This piece joins a sewer crawler's tether to a fork on its tail, and hinges from level to upright. Distances are from the hinge axis, along the tether.

- Fork: slot 14.4 mm wide, between ears that end at 14 mm; floor and back wall 11.05 mm from the axis act as stops. A spring ball in the back wall, level with the axis, must hold the piece upright.
- Two hollow hinge pins, 11.03 mm in diameter, pressed in from the sides to 3 mm from the middle.
- Nut: M20 × 1, engaged from 26 to 31 mm; its skirt, 20.1 mm in bore, starts at 15.2 mm and needs a seal.
- Plug: 12.95 mm nose from 19.7 mm, 13.95 mm body from 24.5 mm, and a 2 mm key on top at 26 mm, reaching 8.2 mm from the centre.
- Contact insert: 10 mm round, flat 4.3 mm below centre, 3.5 mm thick, front at 19.5 mm. Its seven cores, a 3.5 mm bundle, leave through one pin; resin is poured behind it.
- Pull 4,450 N, in sewage. 400 a year.

I turn the nipple, bores and thread from 303 bar, then mill the knuckle, keyway and insert seat. The knuckle is 14.2 mm thick, 0.1 mm clear of the slot on each side. Its nose has a radius of 10.7 mm and turns freely, while flats at 11 mm meet the fork's floor when level and its back wall when upright. A 2 mm dimple in the nose takes the spring ball.

The pull is worst at the relief behind the thread, where 18.4 mm outside stands over a 14 mm bore with a keyway: 4,450 / 109 mm² = 41 MPa. Beside the 11 mm hinge bore it is 30 MPa.

An 8 mm room behind the insert gives solder cups and resin space, then narrows to 5.5 mm round the core bundle. An O-ring groove at 17.2 mm seals the nut's skirt. The mouth tapers from 14 to 13 mm, so that the plug's own ring slides in uncut.

The keyway's outer corners have a radius of 0.5 mm, milled with a 1 mm cutter, so that the plug's key enters: radii of 0.8 mm would foul the key's tip by about 0.04 mm on each side.

CAD program (CadQuery, mm):

```python
"""Tether swivel. z runs along the tether, x along the hinge, y up. The contacts are wired and seated first; the resin behind them is poured through the left pin's bore."""

import math
import cadquery as cq

SLIP = 0.05
EAR_IN = 7.2
SWIVEL_R, SWIVEL_NOSE_R, SWIVEL_END, NIPPLE_M, NIPPLE_END = 11, 10.7, 14.2, 20, 31  # from the hinge's axis
HINGE_SEAT_D = 11
NIPPLE_THREAD, GRIP_RING_Z = 5, 17.2
MOUTH_D = 14
MOUTH_Z = 24
TETHER_NOSE_D = 13
TETHER_FACE_Z = 19.5
TETHER_KEY, TETHER_KEY_Z, TETHER_KEY_R = (2, 4), 26, 8.2  # it enters 3 before the contacts
TETHER_INSERT = (10, 4.3, 1.6)
TETHER_INSERT_T = 3.5
CUP_ROOM_D = 8
CUP_ROOM_Z = 7
SWIVEL_WAY_D = 5.5


def flatted(d, flat, radius, start, end):
    """A round with a flat toward -y, by which it is clocked."""
    room = cq.Workplane("XY").box(2 * d, flat + d, end - start, centered=(True, False, False)).translate((0, -flat, start))
    return (
        cq.Workplane("XY", origin=(0, 0, start))
        .circle(d / 2)
        .extrude(end - start)
        .intersect(room)
        .edges("|Z and <Y")
        .fillet(radius)
    )


def knuckle(start, half):
    """The knuckle, drawn in y, z: a round nose, and tangents from it to the flats, which start at this z."""
    turn = math.atan2(start, SWIVEL_R) - math.acos(SWIVEL_NOSE_R / math.hypot(SWIVEL_R, start))
    u, v = SWIVEL_NOSE_R * math.cos(turn), SWIVEL_NOSE_R * math.sin(turn)
    return (
        cq.Workplane("YZ")
        .moveTo(-u, v)
        .threePointArc((0, -SWIVEL_NOSE_R), (u, v))
        .lineTo(SWIVEL_R, start)
        .lineTo(SWIVEL_R, SWIVEL_END)
        .lineTo(-SWIVEL_R, SWIVEL_END)
        .lineTo(-SWIVEL_R, start)
        .close()
        .extrude(half, both=True)
    )


def turned(*profile):
    """Revolves corners (r, z) about z."""
    return cq.Workplane("XZ").polyline(profile).close().revolve(360, (0, 0, 0), (0, 1, 0))


def ring_groove(r, z, cord):
    """Corners of an O-ring groove in a shaft of radius r, centred on z, going toward +z."""
    root, half = r - 0.77 * cord, 0.7 * cord
    return (r, z - half), (root, z - half), (root, z + half), (r, z + half)


half, r, relief, seat = EAR_IN - 0.1, NIPPLE_M / 2, NIPPLE_END - NIPPLE_THREAD, TETHER_FACE_Z - TETHER_INSERT_T

nipple = turned(
    (0, SWIVEL_END), (r, SWIVEL_END),
    *ring_groove(r, GRIP_RING_Z, 1),
    (r, relief - 2), (r - 0.8, relief - 2), (r - 0.8, relief), (r, relief),
    (r, NIPPLE_END - 0.7), (r - 0.7, NIPPLE_END), (0, NIPPLE_END),
)
bore = turned(
    (0, 0), (SWIVEL_WAY_D / 2, 0), (SWIVEL_WAY_D / 2, CUP_ROOM_Z),
    (CUP_ROOM_D / 2, CUP_ROOM_Z), (CUP_ROOM_D / 2, TETHER_FACE_Z),
    (TETHER_NOSE_D / 2, TETHER_FACE_Z), (TETHER_NOSE_D / 2, MOUTH_Z - 1.2),
    (MOUTH_D / 2, MOUTH_Z), (MOUTH_D / 2, NIPPLE_END - 0.3),
    (MOUTH_D / 2 + 0.3, NIPPLE_END), (0, NIPPLE_END),
)

# keyway; its corners clear the key's tip
keyway_z = TETHER_KEY_Z - 1.5
keyway = (
    cq.Workplane("XY")
    .box(TETHER_KEY[0] + SLIP, TETHER_KEY_R + 0.3, NIPPLE_END - keyway_z, centered=(True, False, False))
    .edges("|Z")
    .fillet(0.5)
    .translate((0, 0, keyway_z))
)

body = (
    knuckle(4, half)
    .union(nipple)
    .cut(bore)
    .cut(flatted(*TETHER_INSERT, seat, TETHER_FACE_Z))
    .cut(keyway)
)

# the hinge's seats, countersunk from both sides
for plane, x in (("ZY", -half), ("YZ", half)):
    body = body.copyWorkplane(cq.Workplane(plane, origin=(x, 0, 0))).cskHole(HINGE_SEAT_D, HINGE_SEAT_D + 0.6, 90)

# the locking pin's ball drops in when it stands upright
body = body.copyWorkplane(cq.Workplane("ZX", origin=(0, SWIVEL_R, 0))).hole(2, 1.3)

result = body
```
